This is the upright of a floor scraper's blade, behind the rubber lip; 300 a year. Datum: the middle of the lip's rear face at floor level, x forward, z up, in mm.

The lip is 1,570 long and held by eleven M8 bolts at 150 pitch, 60 up. A top plate has its underside at z 130; the pads of its two carrying arms end 305 from the middle. Towards each end, at x −20, y ±788, stands a wing's pin with an M10 stud at its foot, onto which a 35 high rubber heel screws from below. The wing's 40 mm tube turns round that pin from z 42 up, and its lip swings past at 20 radius, down to the floor. A 20 mm stop pin for the wing stands at x −40.3, y ±742.3, and needs its lower end held.

Worst load: a caught wing pulls 1,000 N rearward at y 890. Wet manure all day.

A caught wing bends the blade's end backwards. Where the arms' pads end it makes 1,000 N × 585 mm = 585 N m. A flat 5 mm wall, 95 mm high, would see over 1,400 MPa by itself. A 60 mm foot, folded rearward along its lower edge, has 3,000 mm³ and brings that to 195 MPa at most, before the wall and the top plate help. So the web is one angle of 5 mm 304, laser-cut and folded once, and it needs no paint that the dung would scour off.

The foot lies from z 35 to 40, right on top of the rubber heels. Its ends run out as ears with 10.3 mm holes for the wing pins' studs, and 20.2 mm holes hold the stop pins. The ears stay within 19 mm of the pin's axis, so the wing's lip swings past them.

The wall stops at y ±773. Its corner is then 21.2 mm from the pin, just clear of the turning tube. Eleven 9 mm holes take the lip's bolts.

The model, in FreeCAD:

```python
"""Blade web. An angle; the ends of its foot are ears for the wing pins.

The datum, on the lip's rear face, is at x = 1265 here; y and z count from it.
"""

import math
import FreeCAD as App
import Part
from FreeCAD import Vector

BLADE_T = 5
BLADE_TOP = 135
BLADE_HALF = 848
BLADE_UNDER = BLADE_TOP - BLADE_T
WEB_X, WEB_HALF, WEB_Z, WEB_HEEL = 1260, 773, 35, 1205
LIP_BOLT_Z = 60
LIP_PITCH = 150
LIP_BOLTS = 11
LIP_X = WEB_X + BLADE_T
WING_AT = (1245, 788)
PIN_STUD = (10, 14, 7.7, 2.5)
STOP_R, STOP_ANGLE, STOP_D = 50, 246, 20
CLEAR = {3: 3.4, 4: 4.5, 5: 5.5, 6: 6.6, 8: 9, 10: 11, 12: 13.5}
SIDES = (1, -1)


def polar(r, angle, centre=(0, 0)):
    return centre[0] + r * math.cos(math.radians(angle)), centre[1] + r * math.sin(math.radians(angle))


def outline(*points):
    """A face through the points; a third number rounds that corner."""
    corners = [Vector(p[0], p[1], 0) for p in points]
    bends = []
    for k, p in enumerate(points):
        v = corners[k]
        if len(p) == 3:
            a = (corners[k - 1] - v).normalize()
            b = (corners[(k + 1) % len(corners)] - v).normalize()
            angle = a.getAngle(b) / 2
            reach = p[2] / math.tan(angle)
            middle = v + (a + b).normalize() * (p[2] / math.sin(angle) - p[2])
            bends.append((v + a * reach, middle, v + b * reach))
        else:
            bends.append((v, None, v))
    edges = []
    for k, (start, middle, end) in enumerate(bends):
        edges.append(Part.LineSegment(bends[k - 1][2], start).toShape())
        if middle is not None:
            edges.append(Part.Arc(start, middle, end).toShape())
    return Part.Face(Part.Wire(edges))


LIP_BOLT_Y = [LIP_PITCH * (k - (LIP_BOLTS - 1) / 2) for k in range(LIP_BOLTS)]


def wing_stop(side):
    x, y = polar(STOP_R, STOP_ANGLE, WING_AT)
    return x, side * y


(x, y), bend, ear = WING_AT, WEB_X - BLADE_T, 13
half = [(WEB_HEEL, y - 25, 10), (x - ear, y), (x - ear, y + ear, 10), (bend, y + ear, 10), (bend, WEB_HALF), (LIP_X + 1, WEB_HALF)]

section = outline(
    (WEB_HEEL - 1, WEB_Z),
    (LIP_X, WEB_Z, 2 * BLADE_T),
    (LIP_X, BLADE_UNDER),
    (WEB_X, BLADE_UNDER),
    (WEB_X, WEB_Z + BLADE_T, BLADE_T),
    (WEB_HEEL - 1, WEB_Z + BLADE_T),
)
section.Placement = App.Placement(Vector(0, -BLADE_HALF, 0), App.Rotation(Vector(1, 0, 0), 90))
web = section.extrude(Vector(0, 2 * BLADE_HALF, 0))

plan = outline(*half, *((p[0], -p[1], *p[2:]) for p in reversed(half)))
web = web.common(plan.extrude(Vector(0, 0, BLADE_TOP)))

holes = []
for side in SIDES:
    holes.append(Part.makeCylinder((PIN_STUD[0] + 0.3) / 2, BLADE_TOP, Vector(x, side * y, 0)))
    holes.append(Part.makeCylinder((STOP_D + 0.2) / 2, BLADE_TOP, Vector(*wing_stop(side), 0)))
for bolt_y in LIP_BOLT_Y:
    holes.append(Part.makeCylinder(CLEAR[8] / 2, BLADE_T + 2, Vector(WEB_X - 1, bolt_y, LIP_BOLT_Z), Vector(1, 0, 0)))

result = web.cut(holes).removeSplitter()
Part.show(result)
```
